- Cables cross the top of an extruder's cabinet from the switchgear to the heater controls. This bar carries one run of them so that they don't hang into the gearbox bay.
- It hangs under three roof members, each 40 mm wide, with their undersides level. From the left side of the first, their middles are at 20, 729 and 1421 mm.
- Between these members there is 40 mm of free height under the roof.
- Cables lie along the bar's underside: one of 18.4 mm, or a bundle of 13 mm, at up to 0.8 kg/m. Cable ties hold them about every 120 mm, and their places may change with the wiring.
- It should sag by no more than 1 mm.
- Dry and warm; no moving loads.
- Two in each machine, 24 a year.

I need a straight line to tie cables to, across two gaps of about 660 mm. A sawn flat bar of 304, 20 × 6 and 1441 long, reaches under all three roof members and is welded to their undersides.

The thickness comes from the sag. Bar and cable weigh 0.95 + 0.8 kg/m, or 17 N/m. Over 709 mm, with 20 × 6³ / 12 = 360 mm⁴ and the ends free to turn, that gives 0.8 mm. A bar 3 mm thick would sag about 4.6 mm.

It has no holes. A tie goes round the whole bar, through the 40 mm of free height above it, so a cable can be tied anywhere except directly under a roof member. The 20 mm width is a little more than the thickest cable, which therefore lies against a flat face.

CAD program (FreeCAD, mm):

```python
"""Loom bar."""

import FreeCAD as App
import Part
from FreeCAD import Vector

LENGTH = 2400
BULKHEAD_X = 955
SKIN = 2
TUBE = 40
FLAT_BAR = (20, 6)
HALF = TUBE / 2
POST_X = (SKIN + HALF, BULKHEAD_X + SKIN + HALF, 1686, LENGTH - SKIN - HALF)
BAY_RAIL = POST_X[3] - POST_X[1] + TUBE

length = BAY_RAIL

result = Part.makeBox(length, FLAT_BAR[0], FLAT_BAR[1], Vector(0, -FLAT_BAR[0] / 2, -FLAT_BAR[1]))
Part.show(result)
```
